Rear half of a toy astronaut's left arm. Datum: the shoulder's axis at the parting, arm hanging along −Z, X outward.

It swings 18° on a fixed tube, 7.8 mm at the parting and 8.0 mm at 7 mm depth. It enters the torso through a slot 7.3 mm deep, whose two straight ends, each 10 mm from the axis, stop the swing. A twist of 0.34 N m on the arm puts about 40 N on a stop.

The front half matches it at the parting, from Z 10 to −80.5. It has 5 mm screw bosses ending there at (1, −21.8) and (−3, −44), the first inside a round elbow. They take 2.3 × 8 mm screws with 4.4 mm heads.

The hand holds a lit disc, 31 mm across and 13 mm thick, centred at (−7.5, −67.5). Its axis points outward and 12° up. On it are a neck 6.44 mm square and an 8.8 mm flange, 1.2 mm thick, 8.35 mm from the disc's centre. Two 0.8 mm wires run from it to the shoulder's top. Need: 200,000 yearly.

Two halves that close round the disc's neck need no other fixing there, so the disc's seats open at the parting. The shoulder's bore runs right through, and the closed arm slides on its tube. All of them pull straight from the mould. ABS with a 1.4 mm wall suits a shell that gets knocked.

In the slot the arm is 7 mm deep, which leaves 0.3 mm. Its own sides there are the stop faces, so no extra lug is needed to take the 40 N.

The shoulder's bore is 8.25 mm at the parting and widens with its draft, in a tube with a 1.3 mm wall. Half of a 3.2 mm hole above it lets the wires out close to the pivot, where they hardly move.

The hand has half of a 6.6 mm square seat, so the disc can't turn, and a pocket for its flange.

Two tubes bring the screws' heads down to the front bosses and reach over them by 1.2 mm. The elbow's round form hides one. A 0.8 mm lip lines up the seam.

CAD program (CadQuery, mm):

```python
"""Left arm rear."""

import cadquery as cq
import math

LIMB_WALL = 1.4
STEP, LIP_H = 0.7, 0.8  # in every seam the rear half's lip enters the front half, so far under the skin
PLATE = 1.5  # thickness under a screw's head
RELIEF = 0.4  # depth of panels and grooves
SKIN_DRAFT, DRAFT, POST_DRAFT = 1.5, 1, 0.8
GAP = 0.1  # round a piece that is trapped
FAR = 45  # beyond every skin
CLEAR_D = 2.6
BOSS_D, WELL_D, WELL_BORE = 5, 7.8, 5
SKIRT = 1.2  # a well reaches over its boss and centres it
ROOT = 7  # half the thickness of a limb where it enters the torso
FLANGE = 1.2  # on the disc's neck: its thickness, and how far it stands out
UPPER_ARM = [(-26, -6, 7, 6.5, 2.5, 2.5), (-17, -7.3, 7, 6.8, 2.6, 2.6), (-10, -8.3, 8, ROOT, 3, 3), (0, -10.3, 10.3, ROOT, 3.5, 3.5), (5, -9, 9, ROOT, 3.5, 3.5),
             (8.5, -5.8, 5.8, 6.4, 3, 3), (10, -2.5, 2.5, 5, 2.5, 2.5)]
FOREARM = [(-63.5, 5, 9.3, 3.5, 2, 2), (-59, 0, 11, 7.8, 2.2, 2), (-56.5, -5, 11.6, 9.8, 2.3, 2.1), (-54.5, -10, 12, 11, 2.3, 2.2), (-51, -12, 12.6, 11.7, 2.2, 2.2),
           (-43, -13.6, 13.3, 12.7, 2.1, 2.1), (-32, -13.9, 13, 12.2, 2.1, 2.1), (-24, -11.2, 11.2, 9.9, 2.1, 2.1), (-19.5, -7, 8.9, 7.6, 2, 2), (-16.5, -1, 6, 4, 2, 2)]
FOREARM_PANEL = [(-0.8, -24, 2), (0.3, -47, 11), (16, -52, 2), (16, -24, 2)]
ELBOW, ELBOW_R, ELBOW_DEPTH = (1, -21.8), 7.6, 11.6
PALM = [(-74, -3, 4.5, 4.5, 2.5, 2.2), (-70, -5, 6.5, 7.5, 3, 2.3), (-62, -7, 8.2, 8.8, 3, 2.4), (-50, -6, 7.5, 8.4, 3, 2.4)]
MIDDLE_FINGER = [(-80.5, -1.2, 1.8, 2.8, 2.3, 2.3), (-79, -2.8, 4.2, 4, 2.4, 2.4), (-76, -2.3, 6.5, 4.5, 2.4, 2.4), (-71, -0.5, 8.5, 4.6, 2.4, 2.4), (-65, 0.5, 9.3, 4.6, 2.4, 2.4), (-56, 1.5, 9.2, 4.3, 2.4, 2.4)]
INDEX_FINGER = [(-78.6, -1.5, 1.1, 6, 2.4, 2.4), (-77.1, -3, 3.1, 7.9, 2.6, 2.6), (-73, -2, 5.6, 8.9, 2.6, 2.6), (-66.5, 0, 7.6, 9.3, 2.6, 2.6), (-61, 0.5, 7.9, 9.1, 2.6, 2.6), (-54, 0.5, 7.2, 8, 2.6, 2.6)]
THUMB = [(-70, 0.3, 2.9, 9.4, 2.6, 2.6), (-68.5, -1.7, 4.3, 11.1, 2.8, 2.8), (-64, -2.9, 4.2, 12, 2.8, 2.8), (-58, -4.2, 3, 11.9, 2.8, 2.8), (-54.5, -4.2, 1.8, 10.9, 2.8, 2.8), (-52, -3.2, 0.3, 8.5, 2.6, 2.6)]
DISC_AT, DISC_TILT = (-7.5, -67.5), 12
DISC_R = 15.5
DISC_H = 6.5
DISC_STEM_D = 6.4
SHOULDER_BORE = WELL_D + 0.45
ARM_SCREWS = [(*ELBOW, 0), (-3, -44, 0)]


def slope(angle):
    return math.tan(math.radians(angle))


def fair(rows, count=240):
    """Many rows at even steps, on curves that pass through the given ones and never overshoot them."""
    pairs = list(zip(rows, rows[1:]))
    steps = [math.hypot(b[0] - a[0], max(abs(v - u) for u, v in zip(a[1:4], b[1:4]))) for a, b in pairs]
    rates = [[(v - u) / h for u, v in zip(a, b)] for (a, b), h in zip(pairs, steps)]
    slopes = [rates[0], *([2 * p * q / (p + q) if p * q > 0 else 0 for p, q in zip(a, b)] for a, b in zip(rates, rates[1:])), rates[-1]]
    out = []
    for i in range(count + 1):
        s, k = i * sum(steps) / count, 0
        while k < len(steps) - 1 and s > steps[k]:
            s, k = s - steps[k], k + 1
        t, h = s / steps[k], steps[k]
        out.append([(1 + 2 * t) * (1 - t) ** 2 * a + t * (1 - t) ** 2 * h * p + t * t * (3 - 2 * t) * b + t * t * (t - 1) * h * q
                    for a, b, p, q in zip(rows[k], rows[k + 1], slopes[k], slopes[k + 1])])
    return out


def section(z, x0, x1, depth, n0, n1, tilt):
    """Half a superellipse from x1 round to x0. It leans in and tilts as it leaves the parting: that is the skin's draft."""
    mid, half, count = (x0 + x1) / 2, (x1 - x0) / 2, 16
    lean = min(slope(SKIN_DRAFT) * depth, half / 3)
    turns, points = [math.pi * k / count for k in range(count + 1)], []
    for turn in turns:
        c, s = math.cos(turn), round(math.sin(turn), 12)
        n = n1 if c > 0 else n0
        r = (abs(c) ** n + s**n) ** (-1 / n)
        points.append(cq.Vector(mid + (half - lean * r * s) * r * c, -depth * r * s, z + tilt * depth * r * s))
    ways = [cq.Vector(-lean, -way * depth, way * tilt * depth) for way in (1, -1)]
    return cq.Edge.makeSpline(points, tangents=ways, parameters=turns, scale=False)


def skin(rows, inset=0):
    """The smooth body through rows, in front of the parting, with its faces moved in by inset."""
    fine, wires = fair(rows), []
    count = min(4 * (len(rows) // 2) + 4, 24)
    low, high = fine[0][0], fine[-1][0]
    for row in fine[:: (len(fine) - 1) // count]:
        share = (row[0] - low) / (high - low)
        z, (x0, x1, depth) = row[0] + inset * (1 - 2 * share), row[1:4]
        if inset:  # the envelope of a ball that rolls along the profiles
            near = [(r, math.copysign(math.sqrt(max(inset**2 - (r[0] - z) ** 2, 0)), inset)) for r in fine if abs(r[0] - z) <= abs(inset) + 1e-9]
            pick = min if inset > 0 else max
            x0, x1, depth = (way * pick(way * r[i] - d for r, d in near) for i, way in ((1, -1), (2, 1), (3, 1)))
        curve = section(z, x0, x1, depth, *row[4:], slope(SKIN_DRAFT) * (1 - 2 * share))
        wires.append(cq.Wire.assembleEdges([curve, cq.Edge.makeLine(cq.Vector(x0, 0, z), cq.Vector(x1, 0, z))]))
    return cq.Solid.makeLoft(wires)


def outline(corners, y, grow=0):
    """The wire through corners (x, z, radius), which run anticlockwise, moved outward by grow."""
    arcs = []
    for before, (x, z, r), after in zip([corners[-1], *corners], corners, [*corners[1:], corners[0]]):
        a = cq.Vector(z - before[1], before[0] - x).normalized()
        b = cq.Vector(after[1] - z, x - after[0]).normalized()
        radius = max(r + grow, 0.2)
        centre = cq.Vector(x, z) + (a + b) * ((grow - radius) / (1 + a.dot(b)))
        arcs.append([centre + normal * radius for normal in (a, (a + b).normalized(), b)])
    path = cq.Workplane("XZ", origin=(0, y, 0)).moveTo(arcs[-1][2].x, arcs[-1][2].y)
    for start, middle, end in arcs:
        path = path.lineTo(start.x, start.y).threePointArc((middle.x, middle.y), (end.x, end.y))
    return path.close().val()


def oblong(x0, x1, z0, z1, radius=0.3):
    return [(x0, z0, radius), (x1, z0, radius), (x1, z1, radius), (x0, z1, radius)]


def prism(corners, y0, y1, grow=0, draft=DRAFT):
    """An outline drawn from y0 to y1; it narrows on the way by draft (a negative one widens it)."""
    return cq.Solid.makeLoft([outline(corners, y0, grow), outline(corners, y1, grow - slope(draft) * abs(y1 - y0))], True)


def turned(profile, x=0, z=0):
    """A profile of (radius, y), turned about the line along Y through x, z."""
    return (
        cq.Workplane("XY")
        .polyline(profile)
        .close()
        .revolve(360, (0, 0, 0), (0, 1, 0))
        .rotate((0, 0, 0), (0, 1, 0), -100)
        .translate((x, 0, z))
    )


def post(x, z, y0, y1, d, draft=POST_DRAFT):
    """A round post of diameter d at y0, which narrows toward y1 by draft (a negative one widens it)."""
    return turned([(0, y0), (d / 2, y0), (d / 2 - slope(draft) * abs(y1 - y0), y1), (0, y1)], x, z)


def well(x, z):
    """The tube in a rear shell that carries a screw's head down to its boss, as far as the parting."""
    return post(x, z, 0, FAR, WELL_D, -DRAFT)


def well_bore(x, z, y):
    seat, skirt = y + PLATE, BOSS_D / 2 + GAP
    return turned([(0, y - SKIRT), (skirt + 0.25, y - SKIRT), (skirt - 0.05, y), (CLEAR_D / 2, y), (CLEAR_D / 2, seat), (WELL_BORE / 2, seat),
                   (WELL_BORE / 2 + slope(POST_DRAFT) * (FAR - seat), FAR), (0, FAR)], x, z)


DISC_PLACE = cq.Location((DISC_AT[0], 0, DISC_AT[1]), (0, 1, 0), 90 - DISC_TILT)  # in the arm; Z is the disc's axis


def disc_room(grow):
    """The disc's side view, drawn through the hand."""
    half = [(DISC_R, -12, 1), (DISC_R, 3.6, 1.5), (DISC_R - 3.9, DISC_H, 1.5)]
    corners = [*half, *((-x, z, r) for x, z, r in reversed(half))]
    return prism(corners, 0, -20, grow, -DRAFT).moved(DISC_PLACE)


def arm_form(inset=0):
    """The front half of the left arm; the rear half is its mirror image."""
    form = turned([(0, 0), (ELBOW_R - inset, 0), (ELBOW_R - 0.3 - inset, 1 + inset - ELBOW_DEPTH), (ELBOW_R - 0.7 - inset, 0.25 + inset - ELBOW_DEPTH),
                   (ELBOW_R - 1.4 - inset, inset - ELBOW_DEPTH), (0, inset - ELBOW_DEPTH)], *ELBOW)
    for rows in (UPPER_ARM, FOREARM, PALM, MIDDLE_FINGER, INDEX_FINGER, THUMB):
        form = form.union(skin(rows, inset))
    if not inset:
        form = form.union(prism(FOREARM_PANEL, 0, -20).intersect(skin(FOREARM, -RELIEF)))
    return form.cut(disc_room(2 * GAP + inset))


def lip(wall):
    """The band of the shell's rim between two insets of its form, drawn from the parting toward the front."""
    outer, inner = (arm_form(inset).faces(">Y").vals() for inset in (STEP + GAP, wall - GAP / 2))
    rings = [ring for face in outer for ring in face.cut(*inner).Faces()]
    return cq.Workplane("XY").newObject([cq.Solid.extrudeLinear(ring, cq.Vector(0, -LIP_H, 0)) for ring in rings])


def arm_seats():
    """The seat of the disc's square neck and its flange, and the hole where the lamp's wires leave the shoulder."""
    neck, low = DISC_STEM_D / 2 + GAP, DISC_H + 2 * GAP + LIMB_WALL + 0.15
    square = [prism(oblong(-neck, neck, DISC_H - 1, low + 1), 0, y, draft=POST_DRAFT) for y in (-neck, neck)]
    flange = (
        cq.Workplane("XY", origin=(0, 0, low))
        .circle(DISC_STEM_D / 2 + FLANGE + 2 * GAP)
        .extrude(FLANGE + 0.3)
        .rotate((0, 0, 0), (0, 0, 1), 90)
        .val()
    )
    wires = cq.Workplane("XY", origin=(0, 0, 7)).circle(1.6).extrude(6)
    return [*(seat.moved(DISC_PLACE) for seat in (*square, flange)), wires]


room = arm_form(LIMB_WALL).mirror("XZ").cut(post(0, 0, 0, FAR, SHOULDER_BORE + 2.6, -POST_DRAFT))
for x, z, _ in ARM_SCREWS:
    room = room.cut(well(x, z))

shell = arm_form().mirror("XZ").cut(room).union(lip(LIMB_WALL))
for seat in [post(0, 0, 0, FAR, SHOULDER_BORE, -POST_DRAFT), *arm_seats()]:
    shell = shell.cut(seat)

# Ends the wells, which reach past the parting, and bores them.
for x, z, y in ARM_SCREWS:
    shell = shell.union(post(x, z, 0, y - SKIRT, WELL_D))
for screw in ARM_SCREWS:
    shell = shell.cut(well_bore(*screw))

result = shell
```
